A tracked load carrier has a worm gearbox on each side. This cross member ties the two drive arms together and takes the gearboxes' reaction into them.

- Spans between the arms, two 10 mm steel plates with inner faces 722 mm apart.
- Carries two 10 mm steel lugs, each centred 248 mm from the machine's middle. Their openings will be cut to suit the member.
- Each lug puts in up to 310 N m of twist and 1.3 kN across the member.
- The motors pass above; their lowest point is 33 mm over the member's axis.
- Outdoors, in mud and rain.
- 200 a year.

Twist rules here, so I want a closed section. In 40 x 40 x 3 square tube of S235, 310 N m gives 310,000 / (2 x 37² x 3) = 38 MPa. An open 50 x 50 x 5 angle of similar weight would reach some 390 MPa and yield.

Bending is mild: 1.3 kN at 113 mm from the arm makes 147 N m, about 32 MPa. The tube's top is 20 mm above its axis, which leaves 13 mm under the motors.

The tube is sawn square to 722 mm, so its ends butt on the arms and set their distance. Welding closes both ends, so a 4 mm hole in the middle of the underside lets the hot air out.

The model, in FreeCAD:

```python
"""Drive tube."""

import FreeCAD as App
import Part
from FreeCAD import Vector

SQUARE = 40
TUBE_WALL = 3
TUBE_CORNER = 6
VENT = 4
ARM_X = 361


def rounded_bar(w, h, corner, length):
    bar = Part.makeBox(length, w, h, Vector(-length / 2, -w / 2, -h / 2))
    long_edges = [e for e in bar.Edges if e.BoundBox.XLength > length / 2]
    return bar.makeFillet(corner, long_edges)


def tube(w, h, wall, length):
    outer = rounded_bar(w, h, TUBE_CORNER, length)
    inner = rounded_bar(w - 2 * wall, h - 2 * wall, TUBE_CORNER - wall, length)
    return outer.cut(inner)


length = 2 * ARM_X
height = SQUARE

part = tube(SQUARE, height, TUBE_WALL, length)
part = part.cut(Part.makeCylinder(VENT / 2, height, Vector(0, 0, -height)))

result = part
Part.show(result)
```
